Twice a day a restaurant robot backs onto its dock, where two sprung, round-nosed pins press on two contacts in its rear wall. Design that contact. Depths count inward from the insulator's outer face.

1. The pin may land up to 10 mm off centre in any direction.
2. Current: up to 20 A.
3. It sits on an insulating bush 35 mm across with a 6.2 mm hole. Bush, wall and inner washers are 6.6 mm thick together.
4. Inside, it takes a ring terminal 1.5 mm thick with a 6.4 mm hole.
5. The current's path must not depend on pressure through plastic, which creeps.
6. At most 6 mm may stand out from the bush.
7. Damp air and cleaning agents.

120 a year, two to a robot.

I make head and stud in one piece, so the current crosses no joint between them. Free-cutting brass conducts well and turns easily; nickel plating keeps the face from tarnishing.

The head is 28 mm across with a 1 mm chamfer, which leaves a flat 26 wide: 13 mm each way for a pin that may miss by 10. It is 3 mm thick and stays 3.5 inside the edge of the bush all round.

The stud is M6. One nut clamps the contact to the wall. A second clamps the terminal against the first, metal on metal, so creep in the bush can't loosen the electrical joint. That stack is 6.6 + 5.2 + 1.5 + 1.6 for a spring washer + 5.2 = 20.1 mm, and the stud is 23 long. At 20 A its core of about 18 mm² carries 1.1 A/mm².

The part in CadQuery (millimetres):

```python
"""Charging contact. One nut on its stud holds it in the wall; a second clamps the lead's lug against the first, metal on metal."""

import cadquery as cq

CONTACT_D = 28
CONTACT_T = 3
CONTACT_STUD = 23

contact = (
    cq.Workplane("XY")
    .circle(CONTACT_D / 2)
    .extrude(CONTACT_T)
    .faces(">Z")
    .edges()
    .chamfer(1)
)
stud = (
    cq.Workplane("XY")
    .circle(6 / 2)
    .extrude(-CONTACT_STUD)
    .faces("<Z")
    .edges()
    .chamfer(0.8)
)

result = contact.union(stud)
```
